On top of a robot's beam a plastic cable chain rolls back and forth with the head. It needs a track to lie on. Measure x from the beam's middle and y, to the back, from the chain's centre line.
- Chain: 40 wide, 20 high, bend radius 49 at its middle. Its fixed end starts at x -257; its lower run lies down as far as x 285. It moves at up to 500 mm/s and must not wander off to the rear.
- Beam top: flat, from y -58 to 42, with M4 threads on the line y 0 at x -250, -238 and 298. The first two also hold the chain's end bracket.
- A cable grommet ends at x -268; an upright stands at x 325.
- The chain with its cables weighs well under 1 kg.
- In plain view, so it should match the white machine. 300 a year.

The beam carries the weight along the whole length, so the tray needs no stiffness of its own and 1 mm steel sheet is enough. It is laser-cut and folded once, then painted white.

It runs from x -262 to 305: 6 mm clear of the grommet, and 20 mm past the farthest point where the chain lies down. The width of 46 mm leaves 3 mm beside the chain in front. Along the back edge a lip 8 mm high stands 2 mm from the chain and keeps it from working off to the rear; the fold also keeps the long strip straight in handling.

Three 4.5 mm holes take the M4 screws into the beam. Two lie on the centre line, under the chain's end bracket, so the same screws hold both. The third is at the far end, at x 298, beyond the chain's flat run. At the end of the travel the bend has risen by only 1 to 2 mm there, and the screw's head is 2.2 mm high. On the centre line the head would stand about 1 mm into the chain's way, and would be struck at every full stroke. So this hole lies in front of the chain, at y -33, on a tab that runs from x 290 to the tray's end and reaches forward to y -39. The head clears the chain's side by 9 mm. The beam's designer is asked to move the third M4 thread to suit, from y 0 to y -33 at the same x, where a web under the beam's top has room for it.

The model, in CadQuery:

```python
"""Chain tray, with its lip at the back. x runs from the beam's middle, y from the lip's outer face (the chain's centre line lies at y -23), z from the beam's top."""

import cadquery as cq

CLEAR = {3: 3.4, 4: 4.5, 5: 5.5, 8: 9}
TRAY_T, TRAY_X, TRAY_W, TRAY_LIP, TRAY_SCREW_X = 1, (-262, 305), 46, 8, 298
CHAIN_FIXED_SCREWS = (-250, -238)
TAB_X, TAB_Y, TAB_SCREW_Y = 290, -39, -33  # the far screw's tab, in front of the chain; y from the chain's centre line


def angle_section(plane, a, b, t, r):
    """A bent strip with its outer corner at the origin, a long towards -u and b along v."""
    return (
        plane.moveTo(-a, 0)
        .lineTo(-(r + t), 0)
        .tangentArcPoint((0, r + t), relative=False)
        .lineTo(0, b)
        .lineTo(-t, b)
        .lineTo(-t, r + t)
        .tangentArcPoint((-(r + t), t), relative=False)
        .lineTo(-a, t)
        .close()
    )


tray = angle_section(
    cq.Workplane("YZ", origin=(TRAY_X[0], 0, 0)), TRAY_W, TRAY_LIP, TRAY_T, TRAY_T
).extrude(TRAY_X[1] - TRAY_X[0])

tab = cq.Workplane("XY", origin=(TAB_X, TAB_Y - TRAY_W / 2, 0)).box(
    TRAY_X[1] - TAB_X, -TAB_Y, TRAY_T, centered=False
)

screws = (
    cq.Workplane("XY")
    .pushPoints([*[(x, -TRAY_W / 2) for x in CHAIN_FIXED_SCREWS], (TRAY_SCREW_X, TAB_SCREW_Y - TRAY_W / 2)])
    .circle(CLEAR[4] / 2)
    .extrude(TRAY_T)
)

result = tray.union(tab).cut(screws)
```
